A pipetting arm travels 448 mm along the front of a wall, and its 23 fine wires follow in a braided loop behind that wall. We need something to carry the loop's lower run and hold its fixed end.

Measure from the wall's rear face, its top edge and the machine's centreline. The wall is 10 mm aluminium and can be drilled and tapped. The moving end is tied to a surface 4 above the top edge, 20 behind the wall, and runs from x = -182 to x = 266. The wires come up from the controller near x = 110. The controller's upper edge is 93 below the wall's top edge and must stay free. The rear frame stands 87 behind the wall.

The loop must never drop on to the controller or rub on a raw edge. Dry air, 300 machines a year.

The loop rolls: as the arm travels 448, its bend moves half of that, 224 mm, from about x = -224 to x = 0. The lower run leaves the floor one bend radius further in, at about x = -190 at the left end of travel, and needs a floor from there to the fixed end. The tray spans x = -220 to 120.

It is 2 mm DC01, laser-cut, folded twice and zinc-plated. The floor is 65 below the wall's top edge. With the moving end 4 above that edge, the bend gets a radius of about 34 mm. The floor is 40 wide, so the braid runs along its middle, and a 16 mm lip at the rear keeps it from falling off.

The front edge folds down 22 mm as a foot against the wall, held by two M3 screws. It ends 6 above the controller. A tapped M3 hole at x = 78, in the middle of the floor, takes the screwed anchor for the fixed end.

The wires come up round the tray's laser-cut end at x = 120, and at full travel the moving end stands 146 beyond that end, so the slack upper run can sag on to it. Left bare, the end would rub them. Soft push-on edge trim for 2 mm sheet therefore covers the floor and lip at both ends and the lip's top, in one piece of about 0.45 m with its legs notched at the corners. The foot lies flat against the wall and can't take trim, so its edges are rounded to 0.5 mm before plating.

The part in CadQuery (millimetres):

```python
"""Cable tray.

x = 0 is the machine's centreline. The wall's rear face lies at y = 255 and its top edge at z = 485; y grows to the rear.
FRONT_Y is the front face of the rear lip.
Not drawn: push-on edge trim on the floor and lip at both ends and along the lip's top, and the foot's edges rounded to 0.5.
"""

import cadquery as cq

SHEET = 2
WALL_Y, WALL_T = 245, 10
BAY_Y = WALL_Y + WALL_T
TRAY_Z = 420
CLEARANCE = {3: 3.4}

FRONT_Y = BAY_Y + 40
INSIDE, OUTSIDE = SHEET, 2 * SHEET  # bend radii

result = (
    cq.Workplane("YZ", origin=(-220, 0, 0))
    .moveTo(FRONT_Y, TRAY_Z + 16)
    .lineTo(FRONT_Y, TRAY_Z + INSIDE)
    .tangentArcPoint((FRONT_Y - INSIDE, TRAY_Z), relative=False)
    .lineTo(BAY_Y + OUTSIDE, TRAY_Z)
    .tangentArcPoint((BAY_Y, TRAY_Z - OUTSIDE), relative=False)
    .lineTo(BAY_Y, TRAY_Z - 22)
    .lineTo(BAY_Y + SHEET, TRAY_Z - 22)
    .lineTo(BAY_Y + SHEET, TRAY_Z - SHEET - INSIDE)
    .tangentArcPoint((BAY_Y + SHEET + INSIDE, TRAY_Z - SHEET), relative=False)
    .lineTo(FRONT_Y + SHEET - OUTSIDE, TRAY_Z - SHEET)
    .tangentArcPoint((FRONT_Y + SHEET, TRAY_Z - SHEET + OUTSIDE), relative=False)
    .lineTo(FRONT_Y + SHEET, TRAY_Z + 16)
    .close()
    .extrude(340)
)

# screws to the back wall
result = (
    result.copyWorkplane(cq.Workplane("XZ", origin=(0, BAY_Y, 0)))
    .pushPoints([(x, TRAY_Z - 14) for x in (-180, 80)])
    .circle(CLEARANCE[3] / 2)
    .cutThruAll()
)

# M3 thread for the tie anchor
result = (
    result.copyWorkplane(cq.Workplane("XY", origin=(0, 0, TRAY_Z)))
    .pushPoints([(78, BAY_Y + 20)])
    .circle(3 / 2)
    .cutThruAll()
)
```
